Make a link that joins a drive's crank to the heel lever of a robot's foot. It has a spherical bearing at each end, with centres 216.2 mm apart. The heel bearing's outer ring is 19 mm across and 6 mm wide, and the crank's is 14 mm across and 4 mm wide. Both rings must be held firmly. The load reverses at every step and reaches 1,550 N in push or pull. From 20 to 50 mm from either centre, the neighbouring crank hub, drive and leg strut leave only 7 mm of width. The linkage is in the open behind the ankle, indoors. The yearly need is 3,000.

A flat bar with an eye at each end needs no threads or joints, so I laser-cut it from 5 mm stainless 304 and bore the eyes for a press fit. Left bare, stainless does not rust behind the ankle.

The shank is 8 mm wide in the middle and 6 mm for 50 mm from each centre, where the neighbours pass. The eyes are 25 and 19 mm across, with 8 mm blends into the neck. The weakest section is the crank eye: two walls of 2.5 × 5 mm carry 1,550 / 25 = 62 MPa.

In push the rod could buckle across its thickness. Taken as 6 mm wide all along, it holds π² × 193,000 × 62.5 / 216² = 2.55 kN, which is 1.6 times the load.

The part in build123d (millimetres):

```python
"""Long rod. One flat piece with an eye at each end."""

import math
from collections import namedtuple
from build123d import *

X, Y, Z = Vector(1, 0, 0), Vector(0, 1, 0), Vector(0, 0, 1)
CUT = Mode.SUBTRACT
HERE = Location()


def facing(origin, z, y=None):
    """A place at origin whose z and y point the given ways."""
    z = Vector(z).normalized()
    y = Vector(y) if y is not None else Y if abs(z.Z) > 0.9 else Z
    return Plane(origin, x_dir=y.cross(z), z_dir=z).location


KNEE_TO_ANKLE = Vector(0, 0, -300)
ANKLE_DROP = 17.5
BALL_FIT = 0.01  # press fit of the bearings' outer rings, taken off the bore: N7
LEAD_IN = 0.4
PITCH = {2: 0.4, 2.5: 0.45, 3: 0.5, 4: 0.7, 5: 0.8, 6: 1.0, 12: 1.0}


def peg(place, d, z0, z1, d1=None):
    """A cylinder on the place's z from z0 to z1, or a cone that ends at diameter d1."""
    plane = Plane(place * Pos(0, 0, z0) * Rot(0 if z1 > z0 else 180, 0, 0))
    return Solid.make_cone(d / 2, d1 / 2, abs(z1 - z0), plane) if d1 else Solid.make_cylinder(d / 2, abs(z1 - z0), plane)


def outline(points, plane=Plane.XY):
    """A face through corners (u, v) or (u, v, radius)."""
    face = Face(Wire.make_polygon([p[:2] for p in points]))
    if face.normal_at().Z < 0:
        face = Face(Wire.make_polygon([p[:2] for p in points[::-1]]))
    for p in points:
        if len(p) > 2:
            face = face.fillet_2d(p[2], [face.vertices().sort_by_distance((*p[:2], 0))[0]])
    return plane * face


def both_sides(half):
    """Corners of an outline that is symmetric about u = 0."""
    return [*half, *((-p[0], *p[1:]) for p in half[::-1] if p[0])]


def lathe_profile(points, place=HERE):
    """A half section through corners (diameter, z) or (diameter, z, chamfer)."""
    corners, ring = [], [Vector(p[0] / 2, p[1]) for p in points]
    for k, p in enumerate(points):
        near = (ring[k - 1], ring[(k + 1) % len(ring)])
        corners += [ring[k] + (q - ring[k]).normalized() * p[2] for q in near] if len(p) > 2 else [ring[k]]
    return place * outline([(c.X, c.Y) for c in corners], Plane.XZ)


Cut = namedtuple("Cut", "kind place d top bottom")


def cutter(cut):
    kind, place, d, top, bottom = cut
    if kind == "seat":
        side = [(d + 2 * LEAD_IN, top), (d, top - LEAD_IN), (d, bottom)]
    elif kind == "ream":
        side = [(d + 2 * LEAD_IN, top), (d, top - LEAD_IN), (d, bottom), (d - 0.2, bottom), (d - 0.2, bottom - 0.6), (0.2, bottom - 0.48 - 0.3 * d)]
    elif kind == "tap":
        side = [(d, top), (d, bottom), (d - PITCH[d], bottom), (d - PITCH[d], bottom - 2 * PITCH[d])]
    elif kind == "sink":
        side = [(2 * d, top + 1), (2 * d, top), (d, top - d / 2), (d, bottom)]
    else:
        return peg(place, d, top, bottom)
    return place * Solid.revolve(lathe_profile([(0, side[0][1]), *side, (0, side[-1][1])]), 360, Axis.Z)


def machine(cuts):
    add([cutter(c) for c in cuts if c.kind == "seat"], mode=CUT)
    add([cutter(c) for c in cuts if c.kind not in ("seat", "face", "stud")], mode=CUT)


ANKLE_FACE = 21.5
ANKLE_SEATS = {"upper": facing((ANKLE_FACE, 1, -84), X, Y), "lower": facing((-ANKLE_FACE, -17, -145), -X, Y)}
CRANK, CRANK_RISE = 28, 7  # throw, and degrees over the level when upright
CRANK_SHOULDER = (8, 4.5)
Spherical = namedtuple("Spherical", "name bore outside wide ring ball eye")
CRANK_BEARING, HEEL_BEARING = Spherical("GE6C", 6, 14, 6, 4, 10, 19), Spherical("GEG8C", 8, 19, 11, 6, 16, 25)  # ISO 12240-1; they tilt 13 and 21 degrees
ROD_THICK, ROD_WIDE, ROD_BLEND = 5, 8, 8
ROD_NECK = (6, 50, 75)  # at both ends, to pass the crank's hub, the other drive and the strut: width, length from the eye, end of the taper
HEEL_BUSH = (12, 30, 1)  # outside, length, and the chamfers that let the bearings' rings tilt
HEEL_PIN = Vector((HEEL_BUSH[1] + HEEL_BEARING.wide) / 2, CRANK, 0).rotate(Axis.X, CRANK_RISE) + Z * ANKLE_DROP  # ball centres on the foot
CRANK_PIN = Pos(0, CRANK, CRANK_SHOULDER[1] + CRANK_BEARING.wide / 2)


def crank_place(which):
    """Where a crank stands on the lower leg when the ankle is upright."""
    seat = ANKLE_SEATS[which]
    return seat * Rot(0, 0, math.copysign(CRANK_RISE, seat.position.X))


def heel_pin(which):
    sign = 1 if which == "upper" else -1
    return facing((sign * HEEL_PIN.X, HEEL_PIN.Y, HEEL_PIN.Z), X * sign)


def rod_length(which):
    return round(((crank_place(which) * CRANK_PIN).position - (KNEE_TO_ANKLE - Z * ANKLE_DROP + heel_pin(which).position)).length, 2)


def rod_eyes(which):
    return (0, HEEL_BEARING), (rod_length(which), CRANK_BEARING)


def rod_cuts(which):
    return [Cut("seat", Pos(0, y, ROD_THICK), b.outside - BALL_FIT, 0, -ROD_THICK - 0.5) for y, b in rod_eyes(which)]


def rod_outline(which):
    length, (neck, straight, taper) = rod_length(which), ROD_NECK
    with BuildSketch() as shape:
        end = [(neck / 2, 0), (neck / 2, straight), (ROD_WIDE / 2, taper)]
        add(outline(both_sides([*end, *((x, length - y) for x, y in end[::-1])])))
        for y, b in rod_eyes(which):
            with Locations((0, y)):
                Circle(b.eye / 2)
        fillet([v for v in shape.vertices() if abs(v.X) < ROD_WIDE / 2 + 0.1 and min(v.Y, length - v.Y) < HEEL_BEARING.eye], ROD_BLEND)
    return shape.sketch


which = "upper"

with BuildPart() as rod:
    extrude(rod_outline(which), ROD_THICK)
    machine(rod_cuts(which))

result = rod.part
```
